Design a small spoon for ground spices that is stored inside the spice box it serves.

The spices are in open cups, 47 mm square inside and 22 mm deep, nine of them side by side. When not in use the spoon lies loose across the cup rims and mustn't fall into a cup. With the lid shut there is a space 180 mm square and 13 mm high above the rims, under a glass pane; leave at least 1 mm under the glass.

It should scoop roughly 1 ml, get into the corners of a cup reasonably well, and keep fingers out of the spice. Loads are only those of scooping by hand. It touches food and is wiped clean. It should look at home in a rosewood box. We make 3,000 a year.

Lying across the cups sets the length: a cup's opening is 66 mm corner to corner, and the spoon is about 105 mm long, so it is long enough to bridge it in any direction. The bowl is 23 mm wide and has a rounded tip for the corners.

It is rosewood with the grain along the handle, oiled with a food-safe oil. The top is flat, so a router can hollow it from above, then turn it over and round the belly. The hollow is 4.8 mm deep and holds about 1 ml. Its surface nowhere curves tighter than 10 mm radius, which suits a ball cutter. At its deepest 2.7 mm of wood remains below.

The bowl is 7.5 mm high and the handle 4.5 mm thick. Lying tilted on the rims, the spoon rises to about 8 mm, 5 mm clear of the glass. The handle narrows to 7.8 mm and widens again to about 12 mm for the fingers, with a slanted end.

The model, in FreeCAD:

```python
"""Spoon."""

import FreeCAD as App
import Part
from FreeCAD import Vector
from math import acos, cos, degrees, pi, radians, sin, tan

SPOON_L = 102  # along the centre line
SPOON_EDGE = [(11, -70), (20, -42), (85, 24.5)]  # radius and turn of the arcs from tip to handle
SPOON_END_SLANT = 30
SPOON_END_R = 0.8
SPOON_AXIS = 8
BOWL_X = 15
BOWL_H = 7.5
HANDLE_T = 4.5
NOSE_R, BELLY_R, NECK_R = 22, 45, 150
HOLLOW_DEPTH = 4.8
HOLLOW_A = 17.5  # long half axis of the hollow


def step(at, heading, distance):
    """The point at a distance along a heading in degrees."""
    angle = radians(heading)
    return at + Vector(distance * cos(angle), distance * sin(angle), 0)


def arc_points(at, heading, radius, turn):
    """Middle and end of an arc that leaves a point at a heading, angles in degrees."""
    return [
        step(at, heading + part / 2, 2 * radius * sin(radians(abs(part) / 2)))
        for part in (turn / 2, turn)
    ]


def end_corner(at, heading):
    """Where a side of the handle meets the slanted end."""
    slant = radians(SPOON_END_SLANT)
    gap = (SPOON_L - at.x) * cos(slant) - at.y * sin(slant)
    return step(at, heading, gap / cos(radians(heading) - slant))


def spoon_outline():
    upper, heading = [Vector(0, 0, 0)], 90
    for radius, turn in SPOON_EDGE:
        upper += arc_points(upper[-1], heading, radius, turn)
        heading += turn
    lower = [Vector(p.x, -p.y, 0) for p in upper]

    # rounded corners of the slanted end
    end_heading = SPOON_END_SLANT - 90
    upper_turn = end_heading - heading
    lower_turn = -180 - heading - end_heading
    upper_start = step(
        end_corner(upper[-1], heading),
        heading,
        -SPOON_END_R * tan(radians(abs(upper_turn) / 2)),
    )
    lower_start = step(
        end_corner(lower[-1], -heading),
        end_heading,
        -SPOON_END_R * tan(radians(abs(lower_turn) / 2)),
    )
    upper_middle, upper_end = arc_points(upper_start, heading, SPOON_END_R, upper_turn)
    lower_middle, lower_end = arc_points(lower_start, end_heading, SPOON_END_R, lower_turn)

    curves = [
        Part.Arc(lower[2], upper[0], upper[2]),
        Part.Arc(upper[2], upper[3], upper[4]),
        Part.Arc(upper[4], upper[5], upper[6]),
        Part.LineSegment(upper[6], upper_start),
        Part.Arc(upper_start, upper_middle, upper_end),
        Part.LineSegment(upper_end, lower_start),
        Part.Arc(lower_start, lower_middle, lower_end),
        Part.LineSegment(lower_end, lower[6]),
        Part.Arc(lower[6], lower[5], lower[4]),
        Part.Arc(lower[4], lower[3], lower[2]),
    ]
    return Part.Face(Part.Wire([curve.toShape() for curve in curves]))


def turned(edges):
    """The solid of a profile, as radius over length, turned about the spoon's axis."""
    profile = Part.Face(Part.Wire(edges))
    solid = profile.revolve(Vector(0, 0, 0), Vector(1, 0, 0), 360)
    return solid.translated(Vector(0, 0, SPOON_AXIS))


def belly_body():
    """The underside's profile, as radius over length, turned about the axis."""
    low = Vector(BOWL_X, SPOON_AXIS + BOWL_H, 0)
    turn = degrees(acos(1 - (BOWL_H - HANDLE_T) / (BELLY_R + NECK_R)))
    nose_middle, nose = arc_points(low, 180, NOSE_R, 50)
    belly_middle, belly = arc_points(low, 0, BELLY_R, -turn)
    neck_middle, neck = arc_points(belly, -turn, NECK_R, turn)
    sides = Part.makePolygon([
        neck,
        Vector(SPOON_L + 5, SPOON_AXIS + HANDLE_T, 0),
        Vector(SPOON_L + 5, 0, 0),
        Vector(nose.x, 0, 0),
        nose,
    ])
    return turned([
        Part.Arc(nose, nose_middle, low).toShape(),
        Part.Arc(low, belly_middle, belly).toShape(),
        Part.Arc(belly, neck_middle, neck).toShape(),
        *sides.Edges,
    ])


ellipse = Part.Ellipse(Vector(BOWL_X, 0, 0), HOLLOW_A, SPOON_AXIS + HOLLOW_DEPTH)
hollow = turned([
    Part.ArcOfEllipse(ellipse, 0, pi).toShape(),
    Part.makeLine(Vector(BOWL_X - HOLLOW_A, 0, 0), Vector(BOWL_X + HOLLOW_A, 0, 0)),
])

result = spoon_outline().extrude(Vector(0, 0, -BOWL_H - 1)).common(belly_body()).cut(hollow)
Part.show(result)
```
